A parking brake's side bracket laps the end of a frame plate, both of 3 mm steel. Two M6 bolts, 30 mm apart, clamp them between washers, through holes reamed to 8 mm in both sheets. The part sits in these holes around each bolt, and must hold the bracket in place and take the shear, up to 1.6 kN at one bolt, without keeping the washers off the sheets. Fitters push it in by hand, outdoors if need be. Eight go into a cart, or 800 a year.

An M6 bolt alone would have 2 mm of play in the 8 mm hole, and the brake would shift by that. A hollow dowel fills the hole and lets the bolt do nothing but clamp.

It is 7.95 mm outside, a push fit by hand once plated, with a 6.2 mm bore for the bolt. The ring's section is 19 mm², so 1.6 kN makes a shear of 82 MPa, which free-cutting steel bears easily.

The two sheets are 6 mm together. At 5.6 mm the sleeve ends 0.2 mm short of each washer, so the clamping force goes into the sheets. One end has a 0.4 mm chamfer to find the second hole. The piece is turned, drilled and parted off the bar in one set-up.

The part in CadQuery (millimetres):

```python
"""Dowel sleeve. Lies half in the frame plate and half in the bracket, between the bolt's washers."""

import cadquery as cq

SLEEVE_D, SLEEVE_BORE, SLEEVE_LENGTH, SLEEVE_CHAMFER = 7.95, 6.2, 5.6, 0.4  # a hollow dowel round each M6 bolt takes the shear

result = (
    cq.Workplane("XY")
    .circle(SLEEVE_D / 2)
    .extrude(SLEEVE_LENGTH)
    .faces(">Z")
    .chamfer(SLEEVE_CHAMFER)
    .faces(">Z")
    .workplane()
    .hole(SLEEVE_BORE)
)
```
